We need 2,400 elastic blocks a year to carry torque between the claws of a shaft coupling.

Each block lies on a radial line from the shaft axis, between two facing concave seats of 29 mm radius. The seats run from radius 180 to about 246 mm, and the claw flanks around them stand 21 mm apart. Along the shaft the seats are stretched by 1 mm on one side and 6 mm on the other. Two lips at radius 165, with a 14 mm slot between them, stop the block inward. Outside, a steel ring of 250 mm inner radius slides over it along the shaft.

The push is 17 kN, with peaks of 50 kN, and the coupling turns at up to 2,000 rpm. There must be no backlash when new, yet a fitter pushes the block in from outside and pulls it out by hand. Expect oil mist and -20 to +60 °C.

A plain cylinder fills the two seats and can be drawn straight out. I make it 58.2 mm across, 0.2 mm more than the seats, which removes backlash at room temperature, though not at -20 °C, with an estimated 200 N to overcome by hand when dry.

The material is polyurethane of 93 Shore A, which stands oil mist better than natural rubber. At 16.7 kN over about 54 x 66 mm it carries 4.7 MPa. Liquid polyurethane cured in a hot mould suits so thick a block.

The length is 82.4 mm. Resting on the lips, its rounded outer corners stay inside the 250 mm radius with about 1 mm of end room, so the steel ring slides over freely.

Over its first 15 mm the inner end tapers by 2 mm per side. This finds the seats on entry and, unloaded, keeps the block off the claws' inner edges at radius 180. Under the 17 kN the claws close by 1.5°, which moves each edge in by about 2.4 mm, well past the few tenths that the taper leaves free, so the block does bear on those edges and they must be broken before it is fitted. A drafted hollow, 34 mm across and 10 deep, gives that end room to bulge. Edges are rounded at 1.5 mm. Life under the peaks has to be tested.

CAD program (build123d, mm):

```python
"""Buffer. z = 0 is its inner end, which rests on the lips at radius 165; +z points away from the shaft."""

from build123d import *

SEAT_D = 58  # across the two seats in the claws
BUFFER_R = 1.5
BUFFER_L = 82.4
PRELOAD = 0.2  # no backlash, yet it is pulled out by hand, gripped through the flank gaps
LEAD, LEAD_L = 2, 15  # the inner end tapers, to find its seat and, unloaded, to clear the claws' inner edges
CORE_D, CORE_L, CORE_DRAFT = 34, 10, 10  # hollow in the inner end, room to bulge under load
ON_BASE = (Align.CENTER, Align.CENTER, Align.MIN)

with BuildPart() as buffer:
    Cylinder((SEAT_D + PRELOAD) / 2, BUFFER_L, align=ON_BASE)
    inner_end = buffer.faces().sort_by(Axis.Z)[0]
    chamfer(inner_end.edges(), LEAD, LEAD_L, reference=inner_end)
    with BuildSketch():
        Circle(CORE_D / 2)
    extrude(amount=CORE_L, taper=CORE_DRAFT, mode=Mode.SUBTRACT)
    fillet(buffer.edges().filter_by(GeomType.CIRCLE), BUFFER_R)

result = buffer.part
```
